This axle carries a return roller under the top run of a rubber track. It sticks out from the side of a hull, and nothing supports its far end.

From the hull's outer face: the wall behind is 8 mm thick with a 16.3 mm hole, reached from inside by an M10 bolt. Two 6003 bearings (17 × 35 × 10) sit at 28 to 38 mm and 128 to 138 mm, with a loose spacer between their inner rings. The inner rings must slip on by hand and then be clamped together with the spacer by one M10 flange bolt at the outer end. The track presses with up to 400 N, midway between the bearings. It works in mud and water. We need 240 a year.

The axle is a cantilever, so I check it where the journal meets its shoulder: 400 N × 55 mm = 22 Nm on 17 mm diameter, or 46 MPa. Plain C45 is ample, turned and zinc plated.

The shoulder is 22 mm in diameter and runs from the hull to 28 mm, where the first inner ring stops. The journal is 16.98 mm over its zinc, so the rings slip on. Some 8 µm of plating adds 0.016 mm to the diameter, so it is turned to 16.96 mm. It ends at 137.5 mm, half a millimetre inside the outer ring's face. Were it longer than the ring, the bolt would tighten on the axle and leave the rings loose.

A 16 mm pilot, 5 mm long, centres it in the wall. Both ends are tapped M10, 20 mm deep. Flats 19 mm across, beside the wall, take a spanner while either bolt is tightened.

CAD program (CadQuery, mm):

```python
"""Roller axle. The inner rings slip onto it. It ends short of the outer one, so that the bolt clamps both rings and their spacer.
z runs outward from midway between the bearings; the hull's outer face is at z = -83."""

import cadquery as cq

SIDES = (-1, 1)
DISC_OUT = 55
WALL_OUT = -83
PIN_FLAT, PIN_FLATS = 12, 19  # spanner flats
PITCH = 1.5

shoulder, journal = 22, 16.98
start, end = -DISC_OUT, DISC_OUT - 0.5
edge = 0.5

# a tapped pilot in the hull wall, a shoulder with spanner flats, a journal, and a thread at its end
pin = (
    cq.Workplane("XY", origin=(0, 0, WALL_OUT - 5))
    .circle(16 / 2).extrude(5)
    .faces(">Z").workplane().circle(shoulder / 2).extrude(start - WALL_OUT)
    .faces(">Z").workplane().circle(journal / 2).extrude(end - start)
)
pin = pin.edges("<Z or >Z").chamfer(edge)
pin = pin.edges(cq.selectors.RadiusNthSelector(-1)).chamfer(edge)

flats = (
    cq.Workplane("XY", origin=(0, 0, WALL_OUT))
    .pushPoints([(s * (PIN_FLATS / 2 + 3), 0) for s in SIDES])
    .rect(6, shoulder)
    .extrude(PIN_FLAT)
)
pin = pin.cut(flats)

# A blind thread, drilled three pitches deeper.
for face in ("<Z", ">Z"):
    pin = pin.faces(face).workplane().hole(10, 20)
    pin = pin.faces(face).workplane().hole(10 - PITCH, 20 + 3 * PITCH)

result = pin
```
